- Carries the column of a floor-standing bath mixer, and sets it plumb on a floor plate that may slope 1 in 40.
- Datum: top face of the plate, on the column's axis.
- Plate: three M8 tapped holes on an 86 mm circle, for bolts with 16 mm washers. Heads of the floor screws come within 54 mm of the axis.
- Column: 40 mm tube, M37 × 1 inside for 22 mm, its lower face at 12 mm.
- Two 12 mm hoses run through. Their 14.5 mm ferrules pass one at a time.
- Overhead: a cover at 19 mm, with a 48 mm collar whose underside is at 16.2 mm.
- Load: 150 N sideways, 1067 mm above the datum.
- Damp, out of sight; 10,000 a year.

Two things pull against each other at the neck: the hoses want a wide bore, the load wants metal. One ferrule beside the other hose needs 26.5 mm, so the bore is 28 mm. The M37 thread's relief groove leaves 35.5 mm outside, a section modulus of 2690 mm³. The moment there is 158 N·m, giving 59 MPa, which forged CW617N brass carries.

Hot forging suits a wide disc with a tall tail, which would waste most of a bar. The tail, shoulder and thread are then turned and the holes drilled in a jig.

The disc is 104 mm across, so it holds the washers and stays inside the floor screws' heads. Three 9 mm holes take the bolts. Three M8 holes between them take levelling screws, so pushing and pulling lock the flange at any slope. A raised middle, 64 mm across and 5 mm high, backs the column's shoulder and leaves 4.2 mm under the collar for tilting.

The part in CadQuery (millimetres):

```python
"""Foot flange."""

import cadquery as cq

EDGE, LEAD = 0.5, 0.7  # chamfers on edges and on thread ends
RELIEF_W = 2
RELIEF_DEEP = 0.75
BOLT_PCD = 86
BOLT_HOLE = 9
BOLTS = 3
FLANGE_D, FLANGE_T, HAT_D, HAT_H, FORGE_R = 104, 7, 64, 12, 2
FOOT_TAIL = 20
FOOT_BORE = 28
FOOT_EDGE = 1.5
LEVEL_D = 8
TAIL_D = 37


def relief(d, z, way):
    """The relief groove of a male thread that runs from its shoulder at z, up (1) or down (-1)."""
    return (
        cq.Workplane("XZ")
        .moveTo(d / 2, z + way * RELIEF_W / 2)
        .slot2D(RELIEF_W, 2 * RELIEF_DEEP, 90)
        .revolve(360, (0, 0, 0), (0, 1, 0))
    )


flange = (
    cq.Workplane("XY")
    .circle(FLANGE_D / 2)
    .extrude(FLANGE_T)
    .faces(">Z")
    .workplane()
    .circle(HAT_D / 2)
    .extrude(HAT_H - FLANGE_T)
    .edges(cq.selectors.RadiusNthSelector(0))
    .edges("<Z")
    .fillet(FORGE_R)
)
flange = (
    flange.faces(">Z")
    .workplane()
    .circle(TAIL_D / 2)
    .extrude(FOOT_TAIL)
    .cut(relief(TAIL_D, HAT_H, 1))
)
flange = flange.faces(">Z").edges().chamfer(LEAD)
flange = flange.faces("<Z").edges().chamfer(EDGE)
flange = flange.faces(">Z").workplane().hole(FOOT_BORE)
flange = (
    flange.faces("<Z or >Z")
    .edges(cq.selectors.RadiusNthSelector(0))
    .chamfer(FOOT_EDGE)
)

bolt_holes = (
    cq.Workplane("XY")
    .polarArray(BOLT_PCD / 2, 0, 360, BOLTS)
    .circle(BOLT_HOLE / 2)
    .extrude(FLANGE_T)
)
level_holes = (
    cq.Workplane("XY")
    .polarArray(BOLT_PCD / 2, 180 / BOLTS, 360, BOLTS)
    .circle(LEVEL_D / 2)
    .extrude(FLANGE_T)
)

result = flange.cut(bolt_holes).cut(level_holes)
```
